Below a ceiling fan's blades, a lamp of about 0.5 kg hangs from the fixed hollow shaft. This part joins the two. Datum: the lamp pan's flat upper face at the shaft's axis, z up.

- Shaft: M14 x 1.5, with a flat 6 mm from the axis that faces 0°. A nut from below, 21 mm across flats, clamps the part against a 21.3 mm steel spacer with 5.4 kN.
- The pan lies against the part's underside. It is held from below by three M4 screws at 32 mm radius, at 0°, 120° and 240°, and the nut passes through its centre.
- The screws are fitted blind, overhead, so nothing can be held behind them.
- Blade screws circle from 47 mm radius outwards, 4.6 mm above the pan.
- The lamp's cover is twisted on and off by hand; the part must not turn with it.
- Dry room air.
- 50,000 a year.

Three screws and a shaft call for little more than a triangle of sheet. It is stamped from 2.5 mm DC01 and zinc-plated, with a screw near each corner. The corners are rounded by 8 mm and end 40 mm from the axis, 7 mm inside the circling blade screws.

The centre hole is a D, 14.3 mm across with its flat 6.15 mm from the axis. That is 0.15 mm of play on the shaft, and the flat stops the holder turning when the lamp's cover is twisted.

The screws need threads in the part itself, since no nut can be held above. Plain 2.5 mm sheet would give M4 only 3.6 turns. The press therefore draws a collar 1.5 mm high round each hole, and the 4 mm of thread gives 5.7 turns. The collars point upwards, so the underside stays flat against the pan.

The part in OpenSCAD (millimetres):

```openscad
// Light holder.

$fn = 96;

THREAD_D = 14;
FLAT = 6;
KEY_PLAY = 0.15;
HOLDER_R = 48;
HOLDER_T = 2.5;
CORNER_R = 8;
COLLAR_H = 1.5;
LAMP_BOLT_R = 32;
LAMP_BOLT_D = 4;
eps = 0.01;

// The D hole that keys the light holder to the shaft's flat.
module keyhole() {
    r = THREAD_D / 2 + KEY_PLAY;
    x = FLAT + KEY_PLAY;
    translate([0, 0, -eps])
        linear_extrude(HOLDER_T + 2 * eps)
            difference() {
                circle(r);
                translate([x, -r]) square(2 * r);
            }
}

module holder() {
    difference() {
        linear_extrude(HOLDER_T)
            offset(r = CORNER_R) offset(delta = -CORNER_R)
                circle(HOLDER_R, $fn = 3);
        keyhole();
    }
}

module at_lamp_bolts() {
    for (a = [0, 120, 240])
        rotate(a) translate([LAMP_BOLT_R, 0, 0]) children();
}

// drawn collars, tapped M4
module collars() {
    at_lamp_bolts()
        cylinder(d = LAMP_BOLT_D + HOLDER_T, h = HOLDER_T + COLLAR_H);
}

difference() {
    union() {
        holder();
        collars();
    }
    at_lamp_bolts()
        translate([0, 0, -eps])
            cylinder(d = LAMP_BOLT_D, h = HOLDER_T + COLLAR_H + 2 * eps);
}
```
